- Eight of these carry the rim of an octagonal rotor guard from its hub. The guard is one welded unit.
- Datum: rotor axis; height zero at the rim tubes' axis, mm.
- Inner end: upright hub ring, outside Ø60, from 9 below to 13 above zero. A flat hub plate, reaching 65 out, has its top 9 below zero, and the spoke rests on it.
- Outer end: a corner 862.7 out, where two Ø20 rim tubes meet at 135° on the axis of an upright tube Ø22. The spoke fills the corner.
- Two of the eight also rest on a cross-piece 427 out, its top again 9 below zero.
- Load: 25 N up or down at the outer end, from the guard's own mass at touchdown.
- Outdoors; every gram counts.
- 1,920 a year.

Lying on the hub plate with its axis level with the rim makes the spoke 18 mm in diameter, so the wall is my choice. I take 1 mm in 6061-T6. Bending at the hub plate's edge is 25 × 787/215 = 92 MPa, which is near what the metal keeps beside a weld. Nobody should lean on the rim. A 1.5 mm wall would help, but adds about 1.7 kg over a craft's 32 spokes.

The tube is sawn, then both ends are milled, because thin tube welds well only with close joints. The inner end is notched to the hub ring's 30 mm radius. The outer end is notched to the rim tubes' 10 mm radius and the upright's 11 mm, and the tube is sawn 2 mm past the upright's near side to leave metal for this. Two flat faces, each 22.5° off square, would be simpler, but they would touch the round rim tubes only at mid-height, and the tip would just meet the upright; between these points the joint would gape by up to 3 mm, too much for a 1 mm wall. The notches reach over and under the rim tubes, so the spoke can't be dropped in between hub and rim. In the welding jig it slides outward into its corner, and the hub ring is lowered in after all eight. Welded all round, the spoke is also shut at both ends, and hot air would blow through the last of the weld. A Ø3 vent hole in its underside, 820 out, lets the air escape. At this quantity one milling fixture for both ends pays. The coating goes on after welding, with the whole guard.

The part in OpenSCAD (millimetres):

```openscad
// Spoke. Notched for the hub ring, and for the two ring tubes and the upright that meet at its corner.

$fn = 96;
eps = 0.01;

CAGE_FLAT = 797;
CAGE_R = CAGE_FLAT / cos(22.5);
CAGE_WALL = 1;
RING_D = 20;
UPRIGHT_D = 22;
SPOKE_D = 18;
HUB_D = 60;
SPOKE_FROM = HUB_D / 2 - 2;                     // 2 mm over at each end, for the notches
SPOKE_TO = CAGE_R - UPRIGHT_D / 2 + 2;
SPOKE_VENT_D = 3;                               // lets hot air out while the ends are welded shut
SPOKE_VENT_AT = 820;

module tube(d, wall, length) {
    linear_extrude(length)
        difference() {
            circle(d = d);
            circle(d = d - 2 * wall);
        }
}

difference() {
    translate([SPOKE_FROM, 0, 0])
        rotate([90, 0, 90])
            tube(SPOKE_D, CAGE_WALL, SPOKE_TO - SPOKE_FROM);

    cylinder(d = HUB_D, h = SPOKE_D + 2 * eps, center = true);

    translate([CAGE_R, 0, 0])
        cylinder(d = UPRIGHT_D, h = SPOKE_D + 2 * eps, center = true);

    for (side = [1, -1])                        // the ring tubes
        translate([CAGE_R, 0, 0])
            rotate([0, 0, side * 22.5])
                rotate([90, 0, 0])
                    cylinder(d = RING_D, h = 2 * SPOKE_D, center = true);

    translate([SPOKE_VENT_AT, 0, -SPOKE_D])     // through the underside only
        cylinder(d = SPOKE_VENT_D, h = SPOKE_D);
}
```
